A thin sensor lead runs along the inside of a stacker's fork to its tip. Each time the forks come down, they close over a fixed support leg, and the lead must not be caught between them. Lengths are from the fork's load face.

- The lead is 3 mm in diameter and is threaded through from one end.
- The fork is a channel, open below, 149.9 mm wide inside, of welded steel plate.
- The leg is 127 mm wide and stands in the channel's middle. Lowered, the fork's top plate stops 4.8 mm above it.
- The leg starts behind the face and reaches 848 mm ahead of it.
- The lead comes in at the heel, 80 mm behind the face.
- Dust, knocks from splinters; 600 a year.

Only the upper corner of the channel is free, as the leg leaves 11.45 mm at each side and less than 5 above. A small tube laid in that corner, against top and side plate, protects the lead and takes little room.

I use drawn S235 tube, 6.35 mm outside with a 1.2 mm wall. Its bore of 3.95 mm passes the 3 mm lead with almost a millimetre to spare, and at least 5.1 mm remains between tube and leg. Steel can be welded to the fork's top plate, so there are no clips to come loose and fall on the leg.

The tube is sawn to 970 mm. It starts 35 mm behind the load face and ends 935 mm ahead, past the end of the leg. It is straight, so the lead pushes through without a draw wire. The saw leaves the bore's edges sharp, and they would cut the lead as it is threaded and chafe it later. So both mouths have a 0.5 mm chamfer inside, cut before the tube is welded in. It widens them to 4.95 mm and leaves 0.7 mm of wall at the ends.

Between heel and tube, 45 mm of lead lies bare. Even if it slips onto the leg, its 3 mm has 4.8 mm of height there, so it isn't pinched, and no pallet comes behind the face.

The part in build123d (millimetres):

```python
"""Fork conduit. It stands upright here, with its rear end at z = 0."""

from build123d import *

PIPE_D, PIPE_WALL = 38.1, 2.5  # defaults of pipe(), not used for this part
CONDUIT = (6.35, 1.2)  # drawn tube: outside diameter and wall
CONDUIT_Y = (480, 1450)  # its ends, from the truck's steering axis; the load face is at 514.5
CONDUIT_MOUTH = 0.5  # chamfer inside both ends, so that the sawn edges can't cut the lead


def peg(d, z, where=(0, 0), mode=Mode.ADD):
    """An upright cylinder between two heights."""
    with Locations((*where, min(z))):
        Cylinder(d / 2, abs(z[1] - z[0]), align=(Align.CENTER, Align.CENTER, Align.MIN), mode=mode)


def pipe(length, d=PIPE_D, wall=PIPE_WALL):
    with BuildPart() as tube:
        peg(d, (0, length))
        peg(d - 2 * wall, (0, length), mode=Mode.SUBTRACT)
    return tube.part


with BuildPart() as conduit:
    add(pipe(CONDUIT_Y[1] - CONDUIT_Y[0], *CONDUIT))
    chamfer(conduit.edges().filter_by(GeomType.CIRCLE).sort_by(SortBy.RADIUS)[:2], CONDUIT_MOUTH)  # the bore's two edges

result = conduit.part
```
